A rotor hub is held in its bearing by a nut against the inner ring. Taking the inner ring's upper face as zero:

- The hub has an M38 x 1 thread from 0.5 up to a chamfer that starts at 3.6.
- The nut may press on the inner ring up to 47.5 mm diameter; beyond that lie the seal and the fixed ring.
- A fixed clamp ring of 57.5 bore surrounds it and stands higher than the nut, so tools reach it only from above.
- A ring 46 across is later screwed to the hub, with its underside at 4.3.
- It holds 770 N of thrust and 16 N m of tilt, and must not work loose when the motor reverses.
- 1,500 a year, for dry indoor machines.

There is 4.3 mm of height, so the nut is 4 thick and clears the ring above by 0.3. About 3 mm of full thread engages, three turns at 38 mm diameter, which is ample for the thrust.

The outside is 47.5, the widest the inner ring allows, for the broadest clamping face. A hook spanner can't get in between the nut and the ring round it. The nut is therefore turned by a pin spanner from above, in four holes of 2.5 on a 43 circle. They are 2.5 deep and blind, so the clamping face stays whole.

It is turned from C45 tube and blackened. Thread and clamping face are cut in one chucking, because a face out of square would tilt the inner ring. With no height for a lock washer, thread-locking compound keeps it from turning back.

CAD program (CadQuery, mm):

```python
"""Bearing nut."""

from math import radians, tan
import cadquery as cq

EDGE = 0.3
INNER_SHOULDER_D = 47.5
NUT_THREAD = 38
NUT_T = 4
SPANNER_PCD, SPANNER_HOLE_D, SPANNER_DEPTH, SPANNER_HOLES = 43, 2.5, 2.5, 4


def drilled(d, depth):
    """A blind hole from z = 0 downward with its drill point."""
    return (
        cq.Workplane("XZ")
        .polyline([(0, 0), (d / 2, 0), (d / 2, -depth), (0, -depth - d / 2 / tan(radians(70)))])
        .close()
        .revolve(360, (0, 0, 0), (0, 1, 0))
    )


def ring(outer_d, inner_d, height):
    return cq.Workplane("XY").circle(outer_d / 2).circle(inner_d / 2).extrude(height)


pin_hole = drilled(SPANNER_HOLE_D, SPANNER_DEPTH).val()
pin_holes = (
    cq.Workplane("XY", origin=(0, 0, NUT_T))
    .polarArray(SPANNER_PCD / 2, 0, 360, SPANNER_HOLES)
    .eachpoint(lambda loc: pin_hole.moved(loc))
)

nut = (
    ring(INNER_SHOULDER_D, NUT_THREAD, NUT_T)
    .faces("<Z")
    .edges(cq.selectors.RadiusNthSelector(-1))
    .chamfer(EDGE)
    .cut(pin_holes)
)

result = nut
```
